- Keeps wash water out of a control box where it sits on a flat steel shelf.
- Datum: centre of the box's footprint, on the shelf.
- The hood's walls stand round it, 172 x 116 mm inside, and land on the shelf.
- A steel frame, welded to the hood's walls inside, presses from above. Its underside stops 2.7 mm over the shelf. It is a rim 8 mm wide, with lugs inwards for the screws and for a tube port.
- Four M4 screws pass through at (±48, ±50).
- A rubber grommet at (66, 12) has a lip 15 mm across and 1 mm high.
- The box comes off for service and goes back on.
- 30 a year.

The hood lands metal on metal, so the gap for the seal is fixed at 2.7 mm and the screws cannot crush it. Closed-cell foam 4 mm thick is then squeezed by a third: enough to follow an uneven, painted shelf, and soft enough for four M4 screws. Closed cells do not soak up water.

The outline is 170.6 x 114.6 mm, 0.7 mm short of the walls on each side, so no edge gets pinched under the hood's rim. The rim and lugs follow the frame, so all but the innermost half millimetre of the foam is backed. Screw holes are 4.5 mm and lie within 14 mm lugs, with foam all round them.

At the tube port a 16 mm hole clears the grommet's lip. The whole shape is laser-cut from sheet in one piece, with no joints to leak and no die to pay for at 30 a year. The foam must be free of chlorine, such as pure EPDM: neoprene and PVC foams give off hydrogen chloride under the laser.

The part in CadQuery (millimetres):

```python
"""Box gasket. Closed-cell foam, squeezed by a third when the hood's rim meets the shelf."""

import cadquery as cq

M4_FREE = 4.5
LEAD = 0.5  # the foam's outer edge lies this far inside the frame's
BOX_W = 176
BOX_D = 120
BOX_T = 2
BOX_Y = 120
BOX_SCREWS = (96, 100)  # spacing of the four screws along x and y
FRAME_BAND = 8
FRAME_LUG = 14
FRAME_PLAY = 0.2
GASKET_T = 4
TEE_X, TEE_Y, TEE_LUG = 66, 192, 22  # tube port and its lug's width; TEE_Y and BOX_Y count from 120 mm in front of the box
GROMMET_OD = 15


def corners(length, width):
    return [(sx * length / 2, sy * width / 2) for sx in (-1, 1) for sy in (-1, 1)]


TEE_AT = (TEE_X, TEE_Y - BOX_Y - BOX_D / 2)
thickness = GASKET_T
hole = M4_FREE
tee_hole = GROMMET_OD + 1
inset = LEAD

length, width = [size - 2 * (BOX_T + FRAME_PLAY + inset) for size in (BOX_W, BOX_D)]
lugs = (
    cq.Workplane("XY")
    .pushPoints(corners(BOX_SCREWS[0], width))
    .rect(FRAME_LUG, 2 * FRAME_LUG)
    .extrude(thickness)
)
tee_lug = (
    cq.Workplane("XY")
    .center(TEE_X + TEE_LUG / 2, TEE_AT[1])
    .rect(2 * TEE_LUG, TEE_LUG)
    .extrude(thickness)
)
window = (
    cq.Workplane("XY")
    .rect(length - 2 * FRAME_BAND, width - 2 * FRAME_BAND)
    .extrude(thickness)
    .cut(lugs)
    .cut(tee_lug)
    .edges("|Z")
    .fillet(2.5)
)
rim = (
    cq.Workplane("XY")
    .rect(length, width)
    .extrude(thickness)
    .edges("|Z")
    .fillet(2)
    .cut(window)
    .faces(">Z")
    .workplane(origin=(0, 0, thickness))
    .pushPoints(corners(*BOX_SCREWS))
    .hole(hole)
    .pushPoints([TEE_AT])
    .hole(tee_hole)
)

result = rim
```
